- Job: hold the ball of an M16 rod end off the crank plate to which it is screwed, in a robot's levelling linkage.
- Ball: 28.5 in diameter, 21 wide, bore 16. Its flat touches this part on a ring from 16 to 19.3 in diameter.
- Rod end housing: 15 wide, centred on the ball.
- Jam nut on the rod: 24 across flats, on the ball's centre plane. It passes over the crank plate.
- Screw: 16 mm shoulder that ends inside the ball, then M12 through this part into the plate.
- Clamping force of the screw: up to 57 kN.
- Dry hall; 400 a year.

Thickness comes from the jam nut. Its corners reach 24 / 2 / cos 30° = 13.9 mm from the rod's centre, but half the ball is only 10.5 mm, so the nut would foul the plate. A 4 mm spacer puts the centre 14.5 mm away and clears it by 0.6 mm.

Material comes from the clamp. The ball presses on a narrow ring of π/4 x (19.3² - 16²) = 91 mm², and 57 kN on that is about 625 MPa. Mild steel bears about 490 MPa under a screw; it would sink in, and the joint would come loose. C45 bears more.

The rest is plain: a ring turned from bar, 22 mm outside so that it supports the whole contact ring, with its outer edges chamfered 0.5 mm. The 12.2 mm bore centres it on the M12 thread. It is zinc-plated against rust.

The part in CadQuery (millimetres):

```python
"""Ball spacer."""

import cadquery as cq

LEAD_IN = 0.5
BALL_SPACER = 4

length = BALL_SPACER
outside = 22
bore = 12.2

result = (
    cq.Workplane("XY")
    .circle(outside / 2)
    .extrude(length)
    .faces("<Z or >Z")
    .edges()
    .chamfer(LEAD_IN)
    .cut(cq.Workplane("XY").circle(bore / 2).extrude(length))
)
```
